- Carries the video antenna and guides the radio receiver's wire at a quadcopter's tail.
- Datum: underside of the tail plate, on the craft's centre line; y aft from the craft's centre.
- Tail: 2 mm thick, 4.9 wide, with a 6 mm round boss at y = 27.6, ending at y = 39.4.
- Tail holes: countersunk for a 2 × 6 thread-forming screw at y = 27.6; plain, 2 mm, at y = 34.3.
- Antenna: 3 mm root held 5 mm deep, 0.7 g, leaning aft 25°. Its socket's mouth is at x = 5.45, y = 29.3, z = +7.9; a matching place is wanted at x = −5.45. Its thin lead leaves downward.
- Receiver wire: 0.4 mm, arriving at x = −3.2, z = −5, and running aft.
- Boards fill the space ahead of y = 22.3; propellers sweep below z = −8.
- Knocks are frequent. 4,000 a year.

An antenna that stands up at the tail gets hit, so the mount is soft TPU that bends and returns. Two 4.5 mm square sockets pass either side of the tail, 6.4 mm apart at the top, which clears the 6 mm boss.

Each bore is 2.8 mm for a 3 mm root, and a ring 2.5 mm below the mouth narrows it to 2.5 mm for grip. The sockets taper inward toward the base, which opens the bores so that the lead can leave.

One screw would let the mount turn. A stud 0.8 mm high in the tail's rear hole prevents that. The block that carries the stud thins from 3.5 to 1.1 mm toward the tail's end.

The receiver wire slips sideways into a 0.5 mm slit through the base, behind a square pocket. The slit is 0.1 mm wider than the wire and open at the side, so by itself it would let a knock shake the wire out, and the propellers sweep 3 mm below it. A drop of flexible polyurethane glue therefore fixes the wire in the pocket, and a bead of it shuts the slit's mouth over the 3.2 mm behind. Both are laid with a thin needle once the mount is screwed on, as the boards end only 1.3 mm ahead of the pocket, and they cure before the craft flies. To change the wire, the glue is cut out. Slides form the bores and pockets; the 1.6 mm screw pilot is drilled afterwards.

The part in FreeCAD (millimetres):

```python
"""Antenna mount. Here z = 0 lies 16.5 mm below the underside of the tail plate; x and y are as in the brief."""

import FreeCAD as App
import Part
from FreeCAD import Vector
from math import acos, cos, radians, sin, tan

PLATE_Z = 16.5
TAIL_END = 39.4
TAIL_SCREW_Y = 27.6
TAIL_HOLE_Y = 34.3
TAIL_HOLE_D = 2
EDGE, CHAMFER = 0.1, 0.2  # broken edge, lead-in
MAST_X, MAST_Y, MAST_Z, MAST_LEAN = 5.45, 29.3, 24.4, 25  # mouth of a socket
MAST_W, MAST_T, MAST_BORE, MAST_KNEE, MAST_FOOT_X = 4.5, 4.5, 2.8, 5.8, 4.3
MAST_RING_AT, MAST_RING = 2.5, 0.15  # ring in the bore that grips the antenna
MOUNT_HALF, MOUNT_FRONT, MOUNT_BACK, MOUNT_Z, MOUNT_H, MOUNT_R, MOUNT_EDGE = 5.2, 23.6, 29, 9.7, 3.3, (1.5, 1), 0.3  # base; its front and rear corners
BLOCK_HALF, BLOCK_END_R, BLOCK_END_T = 3.7, 2.7, 1.1  # block under the tail: it narrows and thins from the base to the tail's end
KEY_H = 0.8  # stud in the tail's rear hole: the mount cannot turn on its screw
WIRE_X, WIRE_Z, WIRE_POCKET, WIRE_POCKET_DEEP = 3.2, 11.5, 1.9, 2.2  # way of the receiver's wire through the base
SLIT_W = 0.5  # the wire slips in from the side, and flexible glue then shuts it in; wide enough for a blade of the mould
TAIL_PILOT_D = 1.6


def rounded(corners):
    """A face from corners (x, y, radius)."""
    edges, ends = [], []
    for before, (x, y, r), after in zip([corners[-1], *corners], corners, [*corners[1:], corners[0]]):
        p = Vector(x, y, 0)
        a = (Vector(before[0], before[1], 0) - p).normalize()
        b = (Vector(after[0], after[1], 0) - p).normalize()
        half = acos(a.dot(b)) / 2
        start, end = p + a * (r / tan(half)), p + b * (r / tan(half))
        middle = p + (a + b).normalize() * (r / sin(half) - r)
        ends.append((start, middle, end, r))
    for (start, middle, end, r), after in zip(ends, [*ends[1:], ends[0]]):
        if r:
            edges.append(Part.Arc(start, middle, end).toShape())
        edges.append(Part.makeLine(end, after[0]))
    return Part.Face(Part.Wire(edges))


def both_sides(corners):
    """The corners of a half, followed by their mirror image in x."""
    return [*corners, *[(-x, y, r) for x, y, r in reversed(corners) if x]]


def mast_plane(side):
    """The mouth of an antenna socket; z runs out along the antenna."""
    return App.Placement(Vector(side * MAST_X, MAST_Y, MAST_Z), App.Rotation(Vector(1, 0, 0), -MAST_LEAN))


MAST_L = (MAST_Z - MOUNT_Z - MOUNT_H) / cos(radians(MAST_LEAN))  # from the mouth to the base, along the axis


def wire_pockets():
    """Their roofs fall inward, square to the sockets, so that one slide draws both"""
    low, high, back = WIRE_Z - WIRE_POCKET / 2, WIRE_Z + WIRE_POCKET / 2, MOUNT_FRONT + WIRE_POCKET_DEEP
    pockets = []
    for side in (1, -1):
        x = side * WIRE_X - WIRE_POCKET / 2
        profile = Part.makePolygon([
            Vector(x, MOUNT_FRONT, low),
            Vector(x, back, low),
            Vector(x, back, high - WIRE_POCKET_DEEP * tan(radians(MAST_LEAN))),
            Vector(x, MOUNT_FRONT, high),
            Vector(x, MOUNT_FRONT, low),
        ])
        pockets.append(Part.Face(profile).extrude(Vector(WIRE_POCKET, 0, 0)))
    return pockets


out, shoulder, pockets = MAST_X + MAST_W / 2, MOUNT_Z + MOUNT_H, wire_pockets()

base = rounded(both_sides([(MOUNT_HALF, MOUNT_FRONT, MOUNT_R[0]), (MOUNT_HALF, MOUNT_BACK, MOUNT_R[1])]))
base = base.translated(Vector(0, 0, MOUNT_Z)).extrude(Vector(0, 0, MOUNT_H))
base = base.makeFillet(MOUNT_EDGE, [e for e in base.Edges if e.CenterOfMass.z < MOUNT_Z + 0.01])

block = rounded(both_sides([(BLOCK_HALF, MOUNT_FRONT, 0), (BLOCK_HALF, TAIL_HOLE_Y - 3, 6), (BLOCK_END_R + EDGE, TAIL_END, BLOCK_END_R)]))
block = block.translated(Vector(0, 0, shoulder)).extrude(Vector(0, 0, PLATE_Z - shoulder))
slope = Vector(0, TAIL_END - MOUNT_BACK, PLATE_Z - BLOCK_END_T - shoulder)
foot = Vector(-2 * BLOCK_HALF, MOUNT_BACK, shoulder)
low_end, high_end = foot - slope, foot + slope * 2
wedge = Part.Face(Part.makePolygon([low_end, high_end, Vector(foot.x, high_end.y, low_end.z), low_end]))
block = block.cut(wedge.extrude(Vector(4 * BLOCK_HALF, 0, 0)))

socket_l = MAST_L + 1.2
socket = rounded(both_sides([(MAST_W / 2, -MAST_T / 2, 0.7), (MAST_W / 2, MAST_T / 2, 0.7)]))
socket = socket.translated(Vector(0, 0, -socket_l)).extrude(Vector(0, 0, socket_l))
socket = socket.cut(Part.makeCylinder(MAST_BORE / 2, socket_l, Vector(0, 0, -socket_l)))
socket = socket.fuse(Part.makeTorus(MAST_BORE / 2 + MAST_RING, 2 * MAST_RING, Vector(0, 0, -MAST_RING_AT)))

# the sockets taper in, which opens their bores for the lead
taper = rounded(both_sides([(MAST_FOOT_X, -MAST_L - 2, 0), (MAST_FOOT_X, -MAST_L, 0), (out + 0.1, 0.2 - MAST_KNEE, 0), (out + 0.1, 1, 0)]))
taper = taper.translated(Vector(0, 0, -MAST_T)).extrude(Vector(0, 0, 2 * MAST_T))
upright = App.Placement(Vector(0, 0, 0), App.Rotation(Vector(1, 0, 0), 90))
taper = taper.transformed((mast_plane(0) * upright).toMatrix())

# one upright front face
room = Part.makeBox(4 * out, 4 * MAST_L, 4 * MAST_L, Vector(-2 * out, MOUNT_FRONT, shoulder))
sockets = [socket.transformed(mast_plane(side).toMatrix()).common(taper).common(room) for side in (1, -1)]

key = Part.makeCone(TAIL_HOLE_D / 2, TAIL_HOLE_D / 2 - CHAMFER, KEY_H, Vector(0, TAIL_HOLE_Y, PLATE_Z))
mount = base.fuse([block, *sockets, key]).removeSplitter()

pilot = Part.makeCylinder(TAIL_PILOT_D / 2, PLATE_Z - MOUNT_Z + 2, Vector(0, TAIL_SCREW_Y, MOUNT_Z - 1))
slit_x, slit_y = 2 * (MOUNT_HALF - WIRE_X) + SLIT_W, 3 * (MOUNT_BACK - MOUNT_FRONT)
slits = [
    Part.makeBox(slit_x, slit_y, SLIT_W, Vector(side * MOUNT_HALF - slit_x / 2, MOUNT_FRONT - slit_y / 2, WIRE_Z - SLIT_W / 2))
    for side in (1, -1)
]
for tool in [pilot, *pockets, *slits]:
    mount = mount.cut(tool)

result = mount.removeSplitter()
Part.show(result)
```
